A robot's turret must not turn past its range, so a dog on the turret runs against this pin, which stands in a cast-iron column on the base in a reamed hole 24 mm across and 64 mm deep. Measured from the bottom of the hole, an M8 set screw enters from the side at 10 mm, a polyurethane sleeve (19.5 mm bore, 28 mm outside, 17 mm long) starts at 100 mm, the dog's tooth passes at 104 to 120 mm, and other turret parts sweep over from 120 mm up. The drive's push of 8 kN must leave the pin straight, while a runaway of 390 J must be absorbed at no more than 26 kN, after which a fitter changes the pin; 300 a year are needed, plus spares.

The pin has two duties: to stay elastic at 8 kN, and to yield a long way in a runaway. A hardened pin would pass the shock on to the column, so this one is soft S355, turned from bar and zinc plated.

The dog strikes about 46.5 mm above the column. At 23.92 mm diameter the bending stress there is 8,000 × 46.5 / 1,344 = 277 MPa, under the 345 MPa yield of S355 at this thickness. Fully yielded, the section resists with about 17 kN before it hardens, so 390 J bends it by 390 / 17 = 23 mm at most, and by an estimated 18 mm as it hardens. That is to be tested.

The top steps down to 20 mm to grip the sleeve, with a shoulder at 100 mm for it to stand on. The pin ends at 118 mm, 2 mm below the parts that sweep over it.

The foot is 0.08 mm under the hole and slides in by hand. A 9 mm wide groove, 21 mm in diameter, takes the set screw's tip and keeps the pin from lifting.

CAD program (CadQuery, mm):

```python
"""Stop pin."""

import cadquery as cq

FIT = 0.04  # comes off a spigot or shaft that is pushed in by hand
LEAD = 1  # lead-in chamfer
STOP_COLUMN_Z = 116
STOP_SEAT = 64
STOP_PIN = 24
STOP_NECK = 20
STOP_NECK_Z = 152
STOP_SLEEVE_LENGTH = 17
STOP_SCREW_UP = 10
STOP_GROOVE = 21


def grooved(body, d, floor, z0, z1):
    """A square groove down to the diameter floor, in a shaft of diameter d."""
    ring = cq.Workplane("XY", origin=(0, 0, z0)).circle(d / 2).circle(floor / 2).extrude(z1 - z0)
    return body.cut(ring)


STOP_FOOT = STOP_COLUMN_Z - STOP_SEAT

neck = STOP_NECK_Z - STOP_FOOT
pin = (
    cq.Workplane("XY")
    .circle(STOP_PIN / 2 - FIT)
    .extrude(neck)
    .edges("%CIRCLE")
    .chamfer(LEAD)
    .faces(">Z")
    .workplane()
    .circle(STOP_NECK / 2)
    .extrude(STOP_SLEEVE_LENGTH + 1)
    .faces(">Z")
    .edges()
    .chamfer(LEAD)
)
pin = grooved(pin, STOP_PIN, STOP_GROOVE, STOP_SCREW_UP - 4.5, STOP_SCREW_UP + 4.5)

result = pin
```
